- Closes the rear of a tipping bin; lifts straight out by hand, without tools.
- Datum: bin's mid-length, centre line, underside of floor.
- Bin inside: floor's top at 1.2; half-width 347 at the floor, 401 at the rim, 307 up; sides lean 10 degrees; floor corners 68.8 radius.
- A guide channel lies on each side, web 1.5 thick, open inward, its flanges' inner faces at 463 and 509 back. Screw heads 4.6 high stand on the web.
- Floor screws at 500 back, 19 and 264 across; heads 12 wide.
- Corner plates sit on the gate's top at 307 up, with M5 screws 492 back, 355 and 380 across.
- Soil and logs push it rearward. It must find its guides again easily.
- Rain; 3,000 a year.

The gate is a tray with its flat face to the load and its flanges pointing rearward. The side flanges are 44 mm deep and run in the 46 mm channels with 1 mm each side. They take the load's thrust, and the gate's own weight keeps it on the floor.

Its sides stand 7 mm in from the bin's. That clears the channel's web and the screw heads, 6.1 mm together, by about 0.8 mm.

The bottom flange stops at 28 mm, just ahead of the floor's screw heads. From there the side flanges widen to their full depth over 80 mm of height, a ramp that leads the gate back into its guides.

The rounded lower corners need a press die, so the material is 1.2 mm DC01, laser cut, flanged and then pierced. The top corners are notched so the flanges there only fold. Powder coat finishes it.

The model, in CadQuery:

```python
"""Tailgate. Stands on the floor and slides up out of its guides; its corner plates hook into the rim and keep the sides from spreading.

x runs rearward from the gate's face, which stands 464 behind the bin's mid-length; z runs up from the underside of the floor."""

from math import cos, radians, tan
import cadquery as cq

M5_HOLE = 5.5
SHEET = 1.2
DEPTH = 307
FLOOR_Y = 348
LEAN = 10
CORNER_R = 70
RIM_Y = 438
RIM_SLOT_X = 492
PANEL_R = 3
PANEL_TOP_R = 6
PANEL_NOTCH = (10, 8)
GATE_X = 464
GATE_DEPTH = 44
GATE_INSET = 7  # each side, in from the bin's side: room for the guide and its screws' heads
GATE_SILL, GATE_RAMP = 28, (20, 100)  # the bottom flange stops short of the floor's screws, and a ramp leads the sides into the guides
PLATE_SCREW_Y = (355, 380)
SIDES = (1, -1)


def wall_y(z, inset=0):
    """Half the bin's width at height z, inset from its outer face."""
    return FLOOR_Y + z * tan(radians(LEAN)) - inset / cos(radians(LEAN))


def mirrored(half):
    return [*[(-a, b) for a, b in reversed(half)], *half]


PLATE_SCREWS = [(RIM_SLOT_X, s * y) for s in SIDES for y in PLATE_SCREW_Y]


def panel_outline(inset, grow=0):
    """The bin's inside cross-section, its sides moved in by inset, and grown all round."""
    points = mirrored([(wall_y(z, SHEET - grow) - inset, z) for z in (SHEET - grow, DEPTH + grow)])
    return (
        cq.Sketch()
        .polygon([*points, points[0]])
        .vertices("<Y")
        .fillet(CORNER_R - SHEET + grow)
        .reset()
        .vertices(">Y")
        .fillet(PANEL_TOP_R + grow)
        .reset()
    )


def tray(inset, depth):
    """An end panel as drawn, its face on x = 0 and its flanges toward +x. The bin's front panel, 14 mm wider, comes from the same die with a filler in its middle."""
    outer, inner = [
        cq.Workplane("YZ", origin=(t, 0, 0))
        .placeSketch(panel_outline(inset, -t))
        .extrude(depth - t)
        .edges("<X")
        .fillet(PANEL_R + SHEET - t)
        for t in (0, SHEET)
    ]
    return outer.cut(inner)


def corner_notches(inset):
    """What parts the top flange from the side flanges."""
    return (
        cq.Workplane("XY", origin=(0, 0, DEPTH))
        .pushPoints([(0, s * (wall_y(DEPTH) - inset)) for s in SIDES])
        .box(2 * GATE_DEPTH, 2 * PANEL_NOTCH[0], 2 * PANEL_NOTCH[1])
    )


ramp = (
    cq.Workplane("XZ")
    .polyline([(GATE_SILL, 0), (GATE_DEPTH, 0), (GATE_DEPTH, GATE_RAMP[1]), (GATE_SILL, GATE_RAMP[0])])
    .close()
    .extrude(RIM_Y, both=True)
)

gate = (
    tray(GATE_INSET, GATE_DEPTH)
    .cut(corner_notches(GATE_INSET))
    .cut(ramp)
    .copyWorkplane(cq.Workplane("XY", origin=(-GATE_X, 0, DEPTH)))
    .pushPoints(PLATE_SCREWS)
    .hole(M5_HOLE, 5)
)

result = gate
```
